In a robot's hips and ankles, an upright plate with a pivot bearing is screwed to the end of a level bar. Small brackets must keep that corner square, two to each corner.

- The corner is 90°. Measure from it along the bar's face and along the plate's face.
- Bar: hole for an M3 screw 12 mm along. Plate: hole for an M3 screw 13 mm along. Both screws come from outside; they reach 7.2 mm into the bracket from the bar and 6 mm from the plate.
- Each bracket is centred 24 mm from the middle of the bar, which is 56 mm wide.
- The bearing's centre is 60 mm from the bar's face. A stumble may push it with 200 N square to the plate.
- The plate's own screws enter the bar's end 4 mm behind its face.
- Eight a year, for four corners.

The push turns the plate about its own screws: 200 N × 64 mm = 12.8 N m. The brackets hold it 17 mm from that line, so a pair takes 0.75 kN and each about 0.38 kN. An M3 thread in aluminium carries that easily, so the threads set the size.

I mill a triangle 26 × 22 mm from 6061, 6 mm thick, which leaves 1.5 mm each side of the thread. At 24 mm from the middle it ends 1 mm inside the bar's edge. The long side lies on the bar.

The threads are 8 mm deep from the bar and 6.8 mm from the plate, and their drillings stay inside the sloping edge. The triangle's tips are cut square at 3 mm, since a sharp point would only bend. Two 2.5 mm holes go through near the corner. The piece is anodised.

The part in CadQuery (millimetres):

```python
"""Front gusset."""

import math
import cadquery as cq

PITCH = {3: 0.5, 4: 0.7, 5: 0.8, 8: 1.25}
GUSSET_T = 6
GUSSET_HOLE = 2.5

outline = [(0, 0), (26, 0), (26, 3), (3, 22), (0, 22)]
along = 12
up = 13
holes = [(6, 4), (6, 8.5)]


def tapped(spots, m, depth, plane="XY"):
    """A blind thread, drilled three pitches deeper; a negative depth runs against the plane's normal."""
    drilled = depth + math.copysign(3 * PITCH[m], depth)
    thread = cq.Workplane(plane).pushPoints(spots).circle(m / 2).extrude(depth)
    drill = cq.Workplane(plane).pushPoints(spots).circle((m - PITCH[m]) / 2).extrude(drilled)
    return thread.union(drill)


plate = (
    cq.Workplane("XY")
    .polyline(outline)
    .close()
    .extrude(GUSSET_T / 2, both=True)
    .faces(">Z")
    .workplane(origin=(0, 0, 0))
    .pushPoints(holes)
    .hole(GUSSET_HOLE)
    .cut(tapped([(up, 0)], 3, 6.8, "YZ"))
    .cut(tapped([(along, 0)], 3, -8, "XZ"))
)

result = plate
```
